A small hub passes the holding torque of a motor's brake from a floating friction disc to the shaft. Positions run from the shaft's brake end toward the motor.
- Shaft: 6.98 mm diameter, 6 mm long up to a shoulder, with two flats 90 degrees apart, 2.7 mm from the axis and 5.2 mm long.
- Disc: 3.2 mm thick, lying from -0.4 to 2.8; square hole 13.86 mm with R0.8 corners. It must slide freely along the hub as the brake opens and wears.
- Fixed parts leave a 25 mm opening around the hub beyond position 3.7.
- Torque: 1.1 N m both ways, with under 0.7 degrees of play between disc and hub.
- The hub must come off again for service.
- 20,000 a year.

A square hub is nearly finished when it leaves the bar, so I saw it from 14 mm bright square bar in free-cutting steel, face it to 6 mm and ream it to 7 mm.

The bar's own size varies too much for the play allowed. I mill the first 3.3 mm to 13.8 mm across flats, which leaves 0.06 mm in the disc's hole, or about 0.6 degrees. The corners have R1 against the disc's R0.8, so the flats carry the torque and the corners stay clear. A 0.3 mm chamfer leads the disc on.

Two M3 set screws at 90 degrees press on the shaft's flats, so the hub can be removed. They sit at 2.5 mm, under the disc. A 4 mm screw ends 6.7 mm from the axis, 0.2 mm below the hub's face, and the disc slides over it.

The model, in build123d:

```python
"""Brake hub. z = 0 is the end that the disc goes onto: a milled square with a lead-in all round."""

from math import sqrt
from build123d import *

LEAD_IN = 0.3
HUB_BAR, HUB_BAR_R, HUB_FLATS, HUB_R, HUB_DRIVE_L = 14, 0.5, 13.8, 1, 3.3
HUB_L = 6
HUB_BORE = 7
HUB_EDGE = 0.4
SET_SCREW_Z = 2.5
SET_SCREW_ANGLES = (0, 90)
HUB_TURNED = sqrt(2) * (HUB_BAR - 2 * HUB_BAR_R) + 2 * HUB_BAR_R + 0.2  # just clear of the bar's corners
ON_FLOOR = (Align.CENTER, Align.CENTER, Align.MIN)


def half_section(points):
    """A profile to revolve about z: corners (r, z), or (r, z, radius) where rounded."""
    with BuildSketch() as profile:
        Polygon(*[p[:2] for p in points], align=None)
        for r, z, radius in (p for p in points if len(p) == 3):
            fillet(profile.vertices().sort_by_distance((r, z, 0))[0], radius)
    return Plane.XZ * profile.sketch


def ring_section(inner_r, outer_r, z0, z1, edge=0):
    """The section of a ring, its four edges broken by edge."""
    if not edge:
        return half_section([(inner_r, z0), (outer_r, z0), (outer_r, z1), (inner_r, z1)])
    return half_section([(inner_r + edge, z0), (outer_r - edge, z0), (outer_r, z0 + edge), (outer_r, z1 - edge),
                         (outer_r - edge, z1), (inner_r + edge, z1), (inner_r, z1 - edge), (inner_r, z0 + edge)])


with BuildPart() as hub:
    with BuildSketch():
        RectangleRounded(HUB_FLATS, HUB_FLATS, HUB_R)
    extrude(amount=HUB_DRIVE_L)
    chamfer(hub.edges().group_by(Axis.Z)[0], LEAD_IN)
    with BuildSketch(Plane.XY.offset(HUB_DRIVE_L)):
        RectangleRounded(HUB_BAR, HUB_BAR, HUB_BAR_R)
    extrude(amount=HUB_L - HUB_DRIVE_L)
    revolve(ring_section(HUB_BORE / 2, HUB_TURNED / 2, 0, HUB_L, HUB_EDGE), Axis.Z, mode=Mode.INTERSECT)
    with Locations(*[Rot(0, 0, a) * Pos(0, 0, SET_SCREW_Z) * Rot(0, 90, 0) for a in SET_SCREW_ANGLES]):
        Cylinder(3 / 2, HUB_BAR, align=ON_FLOOR, mode=Mode.SUBTRACT)

result = hub.part
```
